An air cylinder swings each jaw of the sack gripper, and this pin joins its rod to the jaw's lever.

The rod ends in a standard fork, 32 mm wide over its cheeks with a 16 mm gap and a 16 mm bore. The lever's eye, 15 mm thick, sits in the gap and has a PTFE-lined bush, 16 mm bore and 15 mm long. The cylinder has a 63 mm bore and runs at 6 bar, so the pin sees up to 1.9 kN, reversing. The lever turns about 45° on it at every stroke, some 2.8 million strokes a year.

The pin goes in from one side only. It must come out again on site with simple tools, and a standard DIN 6799 clip for a 12 mm groove is in stock. Two jaws a machine make 120 pins a year.

Strength is no issue here: in double shear 1.9 kN gives only 5 MPa. Wear is. The bush sees 1,900 / (16 × 15) = 8 MPa through millions of strokes, and its lining needs a hard, smooth partner. So the pin is turned from 42CrMo4, hardened, ground and blackened.

The shank is ground to 15.95 mm, 0.05 mm under the bores. A head 22 mm across and 4 mm high stops it on one side. On the other a 12 mm groove takes the clip, so the pin comes out without a press.

The groove begins 32.3 mm under the head, which leaves the 32 mm fork 0.3 mm of float and keeps the clip from being squeezed. Beyond the groove, 3 mm of shank back the clip up, the last 1 mm chamfered for entry.

The part in build123d (millimetres):

```python
"""Clevis pin."""

from build123d import *

LEAD = 0.5
PLAY = 0.05
PIN_D = 16
FORK_W = 32
PIN_HEAD = (22, 4)
CLIP_GROOVE = 12
CLIP_T = 1.3
PIN_TAIL = 3


def outline(points, plane=Plane.XY):
    with BuildSketch(plane) as sketch:
        with BuildLine():
            Polyline(*points, close=True)
        make_face()
    return sketch.sketch


def lathe_section(points):
    """Half a section, as (diameter, z), to revolve about z."""
    return outline([(d / 2, z) for d, z in points], Plane.XZ)


PIN_FIT_D, PIN_FLOAT = PIN_D - PLAY, 0.3


def pin_section(fork):
    groove = -fork - PIN_FLOAT
    tail = groove - CLIP_T - PLAY
    return [(0, PIN_HEAD[1]), (PIN_HEAD[0] - 2 * LEAD, PIN_HEAD[1]), (PIN_HEAD[0], PIN_HEAD[1] - LEAD), (PIN_HEAD[0], 0), (PIN_FIT_D, 0), (PIN_FIT_D, groove),
            (CLIP_GROOVE, groove), (CLIP_GROOVE, tail), (PIN_FIT_D, tail), (PIN_FIT_D, tail - PIN_TAIL + 1), (PIN_FIT_D - 2, tail - PIN_TAIL), (0, tail - PIN_TAIL)]


fork = FORK_W

with BuildPart() as part:
    revolve(lathe_section(pin_section(fork)), Axis.Z)

result = part.part
```
